Design the worm that goes on a small motor's 3 mm steel shaft and drives an acetal wheel. There are two in each robot, and the robot sells 50,000 a year.

The wheel has 36 teeth of module 0.8, right-handed at 6.3°, and is 5.6 mm wide. One turn of the motor must move it by one tooth.

Measure along the shaft from the face of its outboard ball bearing, toward the motor. The wheel's centre is at 10.8 mm, 18 mm off the shaft's axis. The motor's screw heads begin at 24 mm. The bearing's inner ring is 4.3 mm across and its outer ring starts at 4.7. The post that holds it reaches to 1.5 mm, with a 5.3 mm opening round the shaft.

The worm must pass its thrust, up to 28 N, to the inner ring, and carry 20 mN m at 6,600 rpm in grease. Thrust the other way is taken through the shaft.

One tooth per turn means a single start with a lead of π x 0.8 = 2.51 mm. The wheel's pitch radius is 14.4 mm, which leaves 3.6 mm for the worm and gives the 6.3° asked.

I turn it from free-cutting brass, bored, reamed and threaded in one chucking, so that thread and bore are concentric. Brass also runs well on greased acetal.

The thread is 8.8 mm across and runs from 4.6 to 17 mm, centred on the wheel. Toward the bearing it gives way to a 4.4 mm hub. That passes the post's opening with 0.45 mm all round and presses on the inner ring, but stays clear of the outer one.

The bore grips the shaft only over the last 7 mm, at 2.98 mm. The rest is relieved to 3.1 mm. The hub's wall there is just 0.65 mm, and a press fit would stretch it.

The model, in FreeCAD:

```python
"""Worm. Single-start right-hand worm; the groove crosses +X at whole leads from z = 0. Its hub bears on the bearing, and only its far end grips the shaft."""

import math
import FreeCAD as App
import Part
from FreeCAD import Vector

WORM_M = 0.8
WORM_PITCH_R = 3.6
MOTOR_SHAFT = 3
WORM_LEAD, WORM_R, WORM_ROOT = math.pi * WORM_M, WORM_PITCH_R + WORM_M, WORM_PITCH_R - 1.25 * WORM_M
WORM_HUB = 4.6
WORM_L = 17
WORM_HUB_D = 4.4
WORM_GROOVE = 0.6
WORM_BORE, WORM_RELIEF, WORM_GRIP = MOTOR_SHAFT - 0.02, 3.1, 7


def outline(corners):
    """A closed wire through corners (x, z) on the XZ plane."""
    points = [Vector(x, 0, z) for x, z in corners]
    return Part.makePolygon(points + points[:1])


def turned(*corners):
    """A body of revolution about Z, from corners (radius, z)."""
    return Part.Face(outline(corners)).revolve(Vector(0, 0, 0), Vector(0, 0, 1), 360)


flank = (WORM_R + 0.2 - WORM_ROOT) * math.tan(math.radians(20)) + WORM_GROOVE / 2
section = outline([(WORM_ROOT, -WORM_GROOVE / 2), (WORM_R + 0.2, -flank), (WORM_R + 0.2, flank), (WORM_ROOT, WORM_GROOVE / 2)])
sweep = Part.BRepOffsetAPI.MakePipeShell(Part.Wire(Part.makeHelix(WORM_LEAD, WORM_LEAD, WORM_PITCH_R)))
sweep.setBiNormalMode(Vector(0, 0, 1))
sweep.add(section)
sweep.build()
sweep.makeSolid()
groove = sweep.shape()

worm = turned((WORM_RELIEF / 2 + 0.1, 0), (WORM_HUB_D / 2, 0), (WORM_HUB_D / 2, WORM_HUB), (WORM_R, WORM_HUB), (WORM_R, WORM_L - 0.5),
              (WORM_R - 0.5, WORM_L), (WORM_BORE / 2, WORM_L), (WORM_BORE / 2, WORM_L - WORM_GRIP),
              (WORM_RELIEF / 2, WORM_L - WORM_GRIP), (WORM_RELIEF / 2, 0.1))
worm = worm.rotated(Vector(0, 0, 0), Vector(0, 0, 1), 90)
for k in range(int(WORM_HUB / WORM_LEAD), int(WORM_L / WORM_LEAD) + 1):
    worm = worm.cut(groove.translated(Vector(0, 0, k * WORM_LEAD)))

result = worm.removeSplitter()
Part.show(result)
```
